The thumb of an electric hand is a rocking lever inside a silicone skin. A link pushes its short end and a soft pad covers its tip. Coordinates are from its axle: x to the fingertips, y to the back of the hand, nearly shut.
- Axle: 7.02 mm seat, pressed in.
- Link pin: 4.02 mm, pressed in at (−8.2, 5.7).
- Pad: its pocket starts at (49, −30.3) and points 5 degrees down. It is 10.5 mm deep, 3.8 mm thick, and widens from 3.5 to 4.3 mm; it must stretch on and stay. Its middle plane lies 4 mm from the link-side face. The pad is 12.5 mm long.
- Room across: 7 mm.
- Swing: 10 degrees shut, 37 degrees open. Keep clear of a 6 mm post at (7, 8.5) and a 16 mm motor at (−18.3, 15.5).
- Load at the pad: 90 N rated, 580 N if the thumb alone makes the drive's clutch slip.
- Low mass; 2,000 a year.

A flat lever suits both the narrow room and the mill. It is cut from 7075-T6 plate, 6 mm thick, with both pin holes made in one set-up, because their distance sets the thumb's travel.

The boss round the axle is 13 mm across and clears the post by 1.5 mm; at full opening the straight flank between boss and eye passes it closer, at 0.9 mm. The eye round the link pin is 8.6 mm and passes the motor with 1.7 mm to spare. Between boss and tip the lever curves, and six holes of 3 to 5 mm take out weight along its middle, where bending stress is low.

The tip is a dovetailed tang that widens from 3.7 to 4.5 mm, so the pad stretches over it and stays. It is thinned to 4 mm from the link side, which puts it on the pad's middle plane. Its neck is the weakest section: 580 N at the pad's middle, 6.25 mm out, gives 3,625 / 9.1 mm³ = 398 MPa, still under the alloy's yield.

The model, in FreeCAD:

```python
"""Thumb, with its link side on z = 0. X and y are measured from the middle of the wrist face, so the axle is at (41, -26)."""

import math
import FreeCAD as App
import Part
from FreeCAD import Vector

THUMB_PIVOT, THUMB_CRANK, THUMB_CRANK_ANGLE = (41, -26), 10, 145
PIVOT_BOSS = 6.5
PIN_D = 4
FINGER_THICK = 4
THUMB_THICK = 6
THUMB_SEAT = 7
LINK_EYE = 4.3
THUMB_BACK, THUMB_FRONT = [(78, -60), (61, -56), (43, -39), (30, -22)], [(46, -22), (53.5, -35), (63, -46), (76, -52.5)]
LEVER_RADIUS = 16
THUMB_HOLES = [(47, -35, 5), (52.5, -41.5, 5), (58.5, -47.5, 5), (65.5, -52, 4.5), (72.5, -54.7, 4), (79, -56.2, 3)]
THUMB_TIP = (90, -56.3)
THUMB_TIP_ANGLE = -5
TANG_NECK = 3.7
TANG_WIDTH = 4.5
TANG_LENGTH = 10.5


def reach(start, length, angle):
    return start[0] + length * math.cos(math.radians(angle)), start[1] + length * math.sin(math.radians(angle))


def heading(start, end):
    return math.degrees(math.atan2(end[1] - start[1], end[0] - start[0]))


def band(circles):
    """Lines and arcs of a band laid clockwise round circles (x, y, radius); it passes a negative radius on its other side, and a zero one as a corner."""
    runs = []
    for a, b in zip(circles, circles[1:] + circles[:1]):
        side = heading(a, b) + 90 + math.degrees(math.asin((b[2] - a[2]) / math.dist(a[:2], b[:2])))
        runs.append((reach(a, a[2], side), reach(b, b[2], side), side))
    edges = []
    for (_, arrive, before), (leave, end, after), circle in zip(runs[-1:] + runs, runs, circles):
        if circle[2]:
            swing = (before - after) % 360 if circle[2] > 0 else -((after - before) % 360)
            middle = reach(circle, circle[2], before - swing / 2)
            edges.append(Part.Arc(Vector(*arrive, 0), Vector(*middle, 0), Vector(*leave, 0)).toShape())
        edges.append(Part.LineSegment(Vector(*leave, 0), Vector(*end, 0)).toShape())
    return edges


def eased(points, radius):
    """Circles that round the inner corners of a line of points, for a band that runs along it."""
    circles = []
    for a, b, c in zip(points, points[1:], points[2:]):
        turn = (heading(a, b) - heading(b, c) + 180) % 360 - 180
        signed = math.copysign(radius, turn)
        circles.append((*reach(b, signed / math.cos(math.radians(turn / 2)), heading(a, b) - turn / 2 - 90), signed))
    return circles


def outline(circles):
    return Part.Face(Part.Wire(band(circles)))


THUMB_PIN = reach(THUMB_PIVOT, THUMB_CRANK, THUMB_CRANK_ANGLE)


def lever_end(out, back, root, angle):
    """The edge out to a lever's tang, round the dovetailed tang that a pad is pushed on to, and back."""
    left, right = (reach(root, TANG_NECK / 2, angle + side) for side in (90, -90))
    corners = [(*reach(reach(root, TANG_LENGTH - 1, angle), TANG_WIDTH / 2 - 1, angle + side), 1) for side in (90, -90)]
    return eased([*out, reach(left, -3, angle), left], LEVER_RADIUS) + corners + eased([right, reach(right, -3, angle), *back], LEVER_RADIUS)


THUMB_OUTLINE = [(*THUMB_PIN, LINK_EYE), (*THUMB_PIVOT, PIVOT_BOSS), *lever_end(THUMB_FRONT, THUMB_BACK, THUMB_TIP, THUMB_TIP_ANGLE)]

thumb = outline(THUMB_OUTLINE).extrude(Vector(0, 0, THUMB_THICK))
for x, y, d in [(*THUMB_PIVOT, THUMB_SEAT), (*THUMB_PIN, PIN_D), *THUMB_HOLES]:
    thumb = thumb.cut(Part.makeCylinder(d / 2, THUMB_THICK, Vector(x, y, 0)))

# thins the tang to 4 mm from the link side
step = Part.makeBox(20, 20, THUMB_THICK - FINGER_THICK, Vector(THUMB_TIP[0], THUMB_TIP[1] - 10, 0))
step.rotate(Vector(*THUMB_TIP, 0), Vector(0, 0, 1), THUMB_TIP_ANGLE)
thumb = thumb.cut(step)

result = thumb.removeSplitter()
Part.show(result)
```
